Design the bar that carries the shaking motion of a water bath from a driven arm at the rear, along the tank wall, to the middle of the rack.

Datum: the upper of two 4.5 mm holes in the arm's leg, on its face toward the wall.
- Arm: leg 18 mm wide, second hole 18 mm below.
- Drive pin: 10 mm across and 8.5 mm long, to be fixed 177.4 mm forward at the datum's height. Its tip must reach 5.5 mm inboard of the datum face, into a fork on the rack.
- Fork: outer face 0.5 mm inboard.
- Tank wall: 4 mm outboard.
- Hood floor: 13 mm above.
- Heater guard: rises to 30 mm below when lifted out.

The bar moves 20.8 mm fore and aft, up to 160 times a minute, with 30 N at the pin. A carelessly lowered rack can rest its full 50 N on the pin. There is steam and splashing at 80 °C, and 70% ethanol for wiping. 300 a year.

Only 4 mm lies between the arm and the tank wall, so the bar is flat: 3 mm stainless 304, laser-cut, with 1 mm left to the wall.

Its 20 mm depth carries a rack set down on the pin. 50 N x 177.4 mm = 8,870 N mm at the upper screw. Even with that full moment, the 20 x 3 mm strip gives 3 x 20² / 6 = 200 mm³, so the stress stays under 45 MPa.

Sideways it is more flexible. The fork pushes about 4.5 mm beside the bar's mid-plane, so 30 N makes a moment of 135 N mm. That bends the end by 135 x 177.4² / (2 x 193,000 x 45) = 0.24 mm, less than the 0.5 mm to the fork.

At the rear the bar turns down into a short leg, so two screws 18 mm apart can stop it from tilting. The inside corner has a 5 mm radius. Both holes are tapped M4 in the bar itself, because a nut would hit the wall. The leg ends 28 mm below the datum, 2 mm above the lifted guard. The pin sits in a 10.1 mm hole for welding.

The part in CadQuery (millimetres):

```python
"""Push bar, drawn lying flat: the origin is the datum, x points to the rear, y up and z toward the tank wall."""

import cadquery as cq

PLATE = 3
HOOD_Y = 302
THROW = 10.4
MOTOR_Y = 49
ARM_Y = MOTOR_Y + THROW
BAR_W = 20
BAR_SCREWS = (0, -18)
RACK_Y = 184
DRIVE_PIN_D = 10

BAR_REACH = HOOD_Y + ARM_Y - RACK_Y
BAR_R = BAR_W / 2
CORNER_R = 5

# runs along the tank's wall to the middle of the rack
bar = (
    cq.Workplane("XY")
    .moveTo(0, BAR_R)
    .lineTo(-BAR_REACH, BAR_R)
    .threePointArc((-BAR_REACH - BAR_R, 0), (-BAR_REACH, -BAR_R))
    .lineTo(-BAR_R - CORNER_R, -BAR_R)
    .tangentArcPoint((-BAR_R, -BAR_R - CORNER_R), relative=False)
    .lineTo(-BAR_R, BAR_SCREWS[1])
    .threePointArc((0, BAR_SCREWS[1] - BAR_R), (BAR_R, BAR_SCREWS[1]))
    .lineTo(BAR_R, 0)
    .tangentArcPoint((0, BAR_R), relative=False)
    .close()
    .extrude(PLATE)
)
bar = (
    bar.faces(">Z")
    .workplane(origin=(0, 0, PLATE))
    .pushPoints([(0, y) for y in BAR_SCREWS])
    .hole(4)
)
bar = (
    bar.faces(">Z")
    .workplane(origin=(0, 0, PLATE))
    .pushPoints([(-BAR_REACH, 0)])
    .hole(DRIVE_PIN_D + 0.1)
)

result = bar
```
